- A laser scanner in the nose of a floor vehicle needs a mount that can be levelled to 0.1 degrees, or its beam hits the floor or passes over people's legs.
- Scanner: 0.8 kg, base 106 x 106 mm, with four M5 threads, 10 mm deep, in its underside at (±40, ±36) from its centre. Its screws are M5 x 12.
- Vehicle: three M6 studs stand up from the floor plate at (-66, 0), (66, -32) and (66, 32), from the same centre. Each carries nuts 10 mm across flats.
- The nuts must be reachable from above with the scanner in place.
- Indoors, light vibration. 200 a year.

Three studs set a plane without rocking, so the part is a flat plate clamped between a nut below and a nut above on each stud. With a 1 mm pitch, a twelfth of a turn on one of the two studs that stand 64 mm apart tilts it by 0.083/64, or 0.07 degrees. That is fine enough for the 0.1 asked.

The plate is 156 x 96 mm. Its length carries the stud holes out past the scanner, whose side ends at 53 mm, so a spanner gets at the nuts at 66 mm. Across, the scanner may overhang by 5 mm.

I take 6 mm aluminium, laser-cut. It stays flat under 0.8 kg, and leaves 6 mm of each M5 x 12 screw in the scanner, short of the thread's end. The stud holes are 6.6 mm, so the plate can tilt on the studs without binding. The scanner's holes are 5.5 mm. Corners have a 6 mm radius, and the plate is powder coated.

The part in CadQuery (millimetres):

```python
"""Scanner plate."""

import cadquery as cq

CLEARANCE = {3: 3.4, 4: 4.5, 5: 5.5, 6: 6.6, 8: 9, 10: 11}  # ISO 273 medium
SCANNER_PLATE = (156, 96, 6)
SCANNER_STUDS, SCANNER_SCREWS = [(-66, 0), (66, -32), (66, 32)], [(x, y) for x in (-40, 40) for y in (-36, 36)]

plate = (
    cq.Workplane("XY")
    .box(*SCANNER_PLATE, centered=(True, True, False))
    .edges("|Z")
    .fillet(6)
)
studs = cq.Workplane("XY").pushPoints(SCANNER_STUDS).circle(CLEARANCE[6] / 2).extrude(SCANNER_PLATE[2])
screws = cq.Workplane("XY").pushPoints(SCANNER_SCREWS).circle(CLEARANCE[5] / 2).extrude(SCANNER_PLATE[2])

result = plate.cut(studs).cut(screws)
```
